A suction hood is pushed over tank floors and needs something to slide on that can be changed on site.

Datum: the heel, where the hood's sloping floor starts, on the centre plane; sizes forward and sideways. The floor rises aft from the heel at 13 degrees. On each side a flat foot, level with the heel, runs forward from it to 77, with its outer edge at 196 up to 20 forward and at 206 from there. Its inner edge is at 158 up to 49 forward, then moves out to 179 at 63, and is at 192 beyond. Each foot has 8 mm holes at 15 and 39 forward, 170 from the centre, reachable only from inside the hood, through its open mouth, with about 30 of height under the roof, and an air notch in its outer edge from 30 to 50 forward, 20 deep.

The flap that shuts the mouth has a rubber lip, which hangs to 3 below the heel at 63 to 68 forward, and ends 175 from the centre.

Sludge enters from the front between the feet; but for the notches, air should not come in from behind or the sides. About 1 kN presses the hood down. Floors have laps and weld seams up to 3 mm high, crossed in both directions. 25 a year and spares.

The sole is a U: an arm under each foot and a bar across beneath the heel. It shuts the hood at sides and rear, but for the air notches, and leaves the front open. The bar reaches from 7 ahead of the heel to 30 behind it, and from 20 forward the arms follow the feet's outer edges, air notches included.

Sliding on gritty steel asks for 450 HB plate, 6.35 thick and laser-cut. The flat underside of about 11,600 mm² spreads 1 kN to 0.09 MPa.

A square edge would catch on a lap. So the leading edges and the rear edge are bevelled underneath, 4 mm high at 30 degrees, which clears a 3 mm seam in either direction.

No hole goes through the running face, where a screw head would wear off. Studs welded on top pass through the feet's holes instead, and the sole comes off with four nuts.

CAD program (build123d, mm):

```python
"""Hood sole. Bevelled underneath, ahead and behind, so that it rides over the floor's laps and seams.
It is drawn about the heel, with x aft and its top at z = 0; the constants' x counts from a point 1355 aft of the heel."""

import math
from build123d import *

T6 = 6.35
SOLE_LOW, SOLE_AHEAD, SOLE_BEHIND, SOLE_LEAD, SOLE_ANGLE = 1, 7, 30, 4, 30  # its cross bar about the heel, and its lead-in
HOOD_HEEL = (-1355, SOLE_LOW + T6)
FOOT_TIP = -1432
FOOT_STEP = -1375
FOOT_OUT = 206
FOOT_IN = 158
FOOT_THROAT = [(-1404, FOOT_IN), (-1418, 179)]  # it passes behind the lip's end
AIR_NOTCH, AIR_NOTCH_L = (-1395, 186), 20  # the middle of its inner edge, and its length; foot and sole both have it


def tan(degrees):
    return math.tan(math.radians(degrees))


def outline(corners, holes=(), origin=(0, 0)):
    """A sketch through corners (x, y) or (x, y, radius), with holes (point, diameter), drawn about origin."""
    points = [(c[0] - origin[0], c[1] - origin[1]) for c in corners]
    clockwise = sum(a[0] * b[1] - a[1] * b[0] for a, b in zip(points, points[1:] + points[:1])) < 0
    with BuildSketch() as sketch:
        Polygon(*(points[::-1] if clockwise else points), align=None)
        for point, corner in zip(points, corners):
            if len(corner) > 2:
                fillet(sketch.vertices().sort_by_distance((*point, 0))[0], corner[2])
        for (x, y), d in holes:
            with Locations((x - origin[0], y - origin[1])):
                Circle(d / 2, mode=Mode.SUBTRACT)
    return sketch.sketch


def both_ways(*corners):
    """Corners (x, y) and their mirror image across y = 0."""
    return [*corners, *[(c[0], -c[1], *c[2:]) for c in corners[::-1]]]


def foot_flank():
    """The outer edge of the right foot and of the sole under it, from the tip past the air notch to the step."""
    (x, y), half = AIR_NOTCH, AIR_NOTCH_L / 2
    return [(FOOT_TIP, FOOT_OUT), (x - half, FOOT_OUT), (x - half, y, 3), (x + half, y, 3), (x + half, FOOT_OUT), (FOOT_STEP, FOOT_OUT, 2)]


def sole_outline():
    """Drawn about the heel."""
    (x, _), (inner, outer) = HOOD_HEEL, FOOT_THROAT
    half = [(x - SOLE_AHEAD, FOOT_IN, 10), (*inner, 12), (*outer, 5), (FOOT_TIP, outer[1], 9), *foot_flank(), (FOOT_STEP, AIR_NOTCH[1] + 2, 3), (x + SOLE_BEHIND, FOOT_IN + 12)]
    return outline(both_ways(*half), origin=(x, 0))


def sole_mouth(edges):
    """Of the sole's edges, those that lead: from one tip along the cross bar to the other."""
    return [e for e in edges if e.center().X < 0 and (abs(e.center().Y) < AIR_NOTCH[1] - 1 or e.center().X < FOOT_TIP - HOOD_HEEL[0] + 1)]


with BuildPart() as sole:
    extrude(sole_outline(), -T6)
    under = sole.faces().sort_by(Axis.Z)[0]
    chamfer([*sole_mouth(under.edges()), under.edges().sort_by(Axis.X)[-1]], SOLE_LEAD / tan(SOLE_ANGLE), SOLE_LEAD, reference=under)

result = sole.part
```
